This is the lower chord of a 275 mm deep girder in a crane-hung gripper. It lies along the outer face of the girder's web, flush with the web's lower edge, between two end strips whose inner faces are 1444 mm apart.

Positions are from the girder's middle, then outward from the web:

- a cradle hangs below on four M10 bolts at ±62 and ±168, 25 out; it pulls along the girder with 4.5 kN
- on one girder, stop blocks, M8 from below at ±645 and ±675, 15 out
- on the other girder, a switch bar, M8 from below at 455 and 645, 15 out
- trim, M5 from below at ±385, ±540 and ±695, 42 out

Bending of the girder puts 7.9 kN of tension in the chord. Four are needed a year, and left and right should be interchangeable.

Flat bar of 50 × 8 mm in S355, sawn to 1444 mm, does this without any shaping. The width takes the outermost M5 row with 5.5 mm of metal left beside the hole. The thickness gives the M8 screws a full diameter of thread.

The weakest section is at an 11 mm bolt hole: 39 × 8 = 312 mm², so 7.9 kN makes 25 MPa. The cradle's bolts pass through clearance holes and hold by clamping.

The switch bar needs M8 threads on one half only. I repeat the 455 mm one on the other half, so the pattern is symmetrical and one piece serves both girders. The holes are drilled and tapped from below after welding, when the girder has stopped moving.

The model, in build123d:

```python
"""Bottom strip.

x runs outward from the middle of the strip's width, which is 25 mm out from the web; y runs along the girder from its middle, z up from the strip's underside.
"""

from build123d import *

def either(*values):
    return [side * v for v in values for side in (-1, 1)]


CLEAR = {4: 4.5, 5: 5.5, 6: 6.6, 8: 9, 10: 11, 12: 13.5}  # clearance holes
HALF_LENGTH = 730
WEB_X, WEB_T = 260, 4
STRIP_W = 50
STRIP_T = 8
STRIP_X = WEB_X + WEB_T + STRIP_W / 2
OUTER_X = WEB_X + WEB_T + STRIP_W
EDGE_STRIP = (16, 3)
EDGE_SCREWS = (385, 540, 695)
EDGE_X = OUTER_X - EDGE_STRIP[0] / 2
APRON_BOLTS = either(62, 168)
STOP_X = STRIP_X - 10
STOP_SCREWS = (645, 675)
HANGERS = (455, STOP_SCREWS[0])
BASE = (Align.CENTER, Align.CENTER, Align.MIN)
BOTTOM_STRIP_TAPS = {8: [(STOP_X - STRIP_X, y) for y in either(HANGERS[0], *STOP_SCREWS)], 5: [(EDGE_X - STRIP_X, y) for y in either(*EDGE_SCREWS)]}

with BuildPart() as strip:
    Box(STRIP_W, 2 * (HALF_LENGTH - STRIP_T), STRIP_T, align=BASE)
    with Locations([(0, y) for y in APRON_BOLTS]):
        Hole(CLEAR[10] / 2)
    for size, taps in BOTTOM_STRIP_TAPS.items():
        with Locations(taps):
            Hole(size / 2)

result = strip.part
```
